Three identical hubs sit on the 25 mm h9 shafts of a switch. Two keep a shaft from moving endways; the third carries a 4 mm steel crank plate, whose round end is 40 across, and passes a spring's torque of up to 17 N·m to the shaft in both directions. The hubs must be fixed and freed with a hand key, without driving anything in or out. That makes 3,600 a year, for indoor use.

One design for all three places means one lathe set-up, so the loaded hub sets the sizes. S235 bar suits it, because the crank plate is welded on.

To come off with a key, the hub is held by an M8 cap screw right across it, threaded in the shaft. The screw passes both walls through an 8.2 hole, so it works as a pin in two places: 17 N·m / 25 mm = 680 N each. On the thinner wall that is 680 / (8 x 4.45) = 19 MPa. A set screw pressing on the shaft would rely on friction.

The outside is 36, which leaves a ledge of 2 on the crank plate for the weld. A flat milled 17 from the axis seats the screw's head, and a 35 long screw then ends flush with the far side. The length of 16 covers the 13 mm head, which overhangs the 11.8 wide flat by 0.6 at each side. The head comes within 1.5 of the crank plate, so the weld leaves out the flat, where a bead of 2 would keep the head off its seat. The bore is 25.1, to slide on by hand.

The model, in FreeCAD:

```python
"""Cam hub. Also the shaft's collar. The cross screw seats on the flat and bears in both walls."""

import FreeCAD as App
import Part
from FreeCAD import Vector

X = Vector(1, 0, 0)
Y = Vector(0, 1, 0)

HUB_BORE = 25.1
HUB_D, HUB_LENGTH, HUB_FLAT = 36, 16, 17
CHAMFER = 0.6
CROSS_D = 8.2

# Half section with chamfered rims, turned about the shaft's axis
r, half = HUB_D / 2, HUB_LENGTH / 2
profile = Part.makePolygon([
    Vector(-half, 0, 0),
    Vector(-half, -r + CHAMFER, 0),
    Vector(-half + CHAMFER, -r, 0),
    Vector(half - CHAMFER, -r, 0),
    Vector(half, -r + CHAMFER, 0),
    Vector(half, 0, 0),
    Vector(-half, 0, 0),
])
hub = Part.Face(profile).revolve(Vector(0, 0, 0), X, 360)

# The flat
hub = hub.cut(Part.makeBox(2 * HUB_LENGTH, HUB_D - HUB_FLAT, 2 * HUB_D,
                           Vector(-HUB_LENGTH, -HUB_D, -HUB_D)))

# The bore, right through
hub = hub.cut(Part.makeCylinder(HUB_BORE / 2, 2 * HUB_LENGTH, Vector(-HUB_LENGTH, 0, 0), X))

# A hole across the shaft's axis
hub = hub.cut(Part.makeCylinder(CROSS_D / 2, 2 * HUB_D, Vector(0, -HUB_D, 0), Y))

result = hub.removeSplitter()
Part.show(result)
```
